- A stop disc ends each charging turn of a circuit breaker's cam shaft. The disc alone is too thin for its key. This part is its hub, and also keeps it at its distance from the closing cam.
- Shaft: 19.94 mm in diameter, with a parallel key 6 wide, whose top is 12.5 from the axis.
- Along the shaft, from the cam's face: the disc's face stands at 22.8. The key starts inside the cam and ends at 26.1, so it enters the disc by only 3.3.
- The disc has a ground bore of 20, which centres it on the shaft. It is of 16MnCr5, and will be case-hardened.
- Torque against the stop: 65 N m, 60 if the motor runs on at its peak and 5 from the spring. It comes as a blow, 10,000 times.
- Between 1.2 and 4.2 from the cam, a moving link passes 15.5 from the shaft's axis.
- 25,000 a year.

The key's flank is what needs relief. At 11 mm from the axis, 65 N m are 5.9 kN. The disc has only 3.3 mm of key, about 9.8 mm² of flank, which would see about 600 MPa. The sleeve's full 22.8 mm give 64 mm² and 92 MPa. So sleeve and disc are welded together, and the sleeve takes the blow.

Its length is the distance from cam to disc, so no separate spacer is needed.

The outside is 29 in diameter, which clears the passing link by 1 mm. Over the keyway, cut to 12.8 from the axis, at least 1.3 mm of wall remain.

The bore is 20.25, wider than the disc's 20. The disc alone centres the pair, and a slight error in welding can't make the two bores bind on the shaft.

The sleeve is parted from tube, drilled, and its keyway broached. The steel is 16MnCr5 like the disc's, since both are case-hardened together after welding.

CAD program (OpenSCAD, mm):

```openscad
// Cam sleeve.

$fn = 96;
eps = 0.01;

CAM_T = 6;
CAM_D = 20;
KEY_W = 6;
KEYWAY_TOP = 12.8;
STOP_DISC_X = 25.8;
CAM_SLEEVE = [CAM_D + 0.25, 29, STOP_DISC_X - CAM_T / 2];

// A turned sleeve along z, with both ends chamfered outside.
module turned(d, length, bore, edge = 0.4) {
    rotate_extrude()
        polygon([
            [bore / 2, 0],
            [d / 2 - edge, 0],
            [d / 2, edge],
            [d / 2, length - edge],
            [d / 2 - edge, length],
            [bore / 2, length]
        ]);
}

module keyway(t) {
    translate([0, -KEY_W / 2, -eps])
        cube([KEYWAY_TOP, KEY_W, t + 2 * eps]);
}

// the stop disc's hub, which spreads the blow at the end of a charge along the key
module cam_sleeve() {
    bore = CAM_SLEEVE[0];
    outside = CAM_SLEEVE[1];
    length = CAM_SLEEVE[2];
    difference() {
        turned(outside, length, bore);  // wider than the disc's, which centres the two
        keyway(length);
    }
}

cam_sleeve();
```
